In a small aircraft's folding landing gear, each leg and each brace is a fork of two plates that swings on a fixed steel shaft. I need the hub that ties the two plates together and runs on the shaft. Four a year.

The shaft is 13.94 in diameter. Between its shoulder and the side plate there are 61.8 mm along it. The fork's plates are 5 thick and 44 apart, centred in that room, each with a reamed 20 mm hole. They must not turn or slide on the hub.

The hub swings up to 96 degrees, slowly, twice a flight. At touchdown it carries up to 3.9 kN across the shaft. A brace's hub hardly moves then, but a leg's hub swings quickly through up to 31 degrees as the shock strut closes. Dust gets in, and nobody will grease it often.

Slow or short swings, high load and little grease suit a plain bearing, so the hub itself is the bearing: phosphor bronze, turned from bar and reamed to 14. A steel hub would need bushes as well.

It uses nearly all the room, 61.4 long, with 0.2 left at each end. At 3.9 kN the pressure is 3,900 / (14 x 61.4) = 4.5 MPa, low for bronze, and the long bore keeps the fork from rocking. The quick swing at touchdown slides the bore only 7 x 31 x pi / 180 = 3.8 mm round the shaft; with a friction of 0.15 that makes about 2 J of heat, too little to matter.

The middle is 22 in diameter and exactly 44 long, so its shoulders set the gap between the plates. The ends are 20.06 and press into the 20 mm holes; the grip keeps the plates from turning. They run on 3.7 past the plates, which adds bearing length where the load comes in. The thinnest wall is 3 mm. A 0.5 chamfer at each end starts the press.

CAD program (OpenSCAD, mm):

```openscad
// Leg hub.

$fn = 96;

TRACK_HALF = 56;
FORK_GAP = 44;
BEARER_Y = 92;
GEAR_PLATE_T = 5;
PIVOT_D = 14;
HUB_D = 22;
HUB_SEAT = 20;
GEAR_HALF = BEARER_Y - 0.1 - GEAR_PLATE_T;  // inside the gear's side plates
HUB_HALF = GEAR_HALF - TRACK_HALF - 0.2;
END_CHAMFER = 0.5;
eps = 0.01;

module chamfered_cylinder(d, h, c) {
    hull() {
        cylinder(d = d, h = h - 2 * c, center = true);
        cylinder(d = d - 2 * c, h = h, center = true);
    }
}

difference() {
    union() {
        cylinder(d = HUB_D, h = FORK_GAP, center = true);
        chamfered_cylinder(HUB_SEAT + 0.06, 2 * HUB_HALF, END_CHAMFER);
    }
    cylinder(d = PIVOT_D, h = 2 * (HUB_HALF + eps), center = true);
}
```
